Two of these lugs form the fork that carries the steering kingpins of a small jointed snow plow, so 100 are needed a year. Distances run forward from the steering axis. The lug joins the front tub's bulkhead, whose near face is at 190 mm; the bulkhead is 8 mm thick and has a notch 80.4 mm wide. A tie plate between the two lugs sets their gap, with a tab 24 mm wide and 8 mm thick standing from 40 to 48 mm. At the axis sits a dry flanged bush, 18 mm outside and 8 mm deep, with a 24 mm flange. The kingpin loads it with up to 2.7 kN fore and aft, and twice that for a moment when the blade strikes something. Both bushes must line up, in salt slush.

Line-up of the two bushes matters most here, so the lug is a flat laser-cut plate that locates itself for welding, and the bores are reamed in line once the tub is welded. A hole cut at the finished 18 mm would leave the reamer nothing to cut, while the play in the notches alone can set the two bores 0.4 mm out of line. The plate is therefore cut, and modelled, with a 17 mm hole, which leaves 0.5 mm a side. S235, 8 mm thick, welds easily and matches the bush's depth.

An 80 mm tongue fills the bulkhead's notch, and shoulders out to 130 mm bear on its face. From there the plate tapers to a nose of 22 mm radius. That leaves 13 mm of metal round the 18 mm bore: 2,700 / (26 × 8) = 13 MPa at the narrowest section, so the peaks are harmless too.

With stress that low, a tapered window takes out the middle and leaves flanks about 28 mm wide. The tie's slot is 24.4 × 8.4 mm, enough play to assemble and little enough to hold the pair square.

The model, in CadQuery:

```python
"""Fork lug."""

import cadquery as cq

HEAVY = 8
TUB_NEAR = 190
TAB_PLAY = 0.4
KINGPIN_D = 16
LUG_ROOT_W = 130
LUG_TONGUE = 80
LUG_NOSE_R = 22
TIE_Y = 40
TIE_TAB = 24
BUSH_WALL = 1
REAM_STOCK = 1  # on the diameter; both lugs are reamed in line to 18 after welding


def both_sides(half):
    """An outline that is symmetric about x = 0, from its right half."""
    return [*half, *[(-x, y) for x, y in reversed(half)]]


length = TUB_NEAR
wall = HEAVY
bore = KINGPIN_D + 2 * BUSH_WALL - REAM_STOCK  # as laser-cut

plate = both_sides([
    (LUG_NOSE_R, 0),
    (LUG_ROOT_W / 2, length - 12),
    (LUG_ROOT_W / 2, length),
    (LUG_TONGUE / 2, length),
    (LUG_TONGUE / 2, length + wall),
])
window = both_sides([(12, 0.4 * length), (30, length - 30)])

lug = (
    cq.Workplane("XY")
    .polyline(plate)
    .threePointArc((0, -LUG_NOSE_R), plate[0])
    .close()
    .extrude(HEAVY)
)
lug = lug.cut(
    cq.Workplane("XY").polyline(window).close().extrude(HEAVY).edges("|Z").fillet(9)
)
lug = lug.cut(
    cq.Workplane("XY")
    .center(0, TIE_Y + HEAVY / 2)
    .rect(TIE_TAB + TAB_PLAY, HEAVY + TAB_PLAY)
    .extrude(HEAVY)
)
lug = lug.cut(cq.Workplane("XY").circle(bore / 2).extrude(HEAVY))

result = lug
```
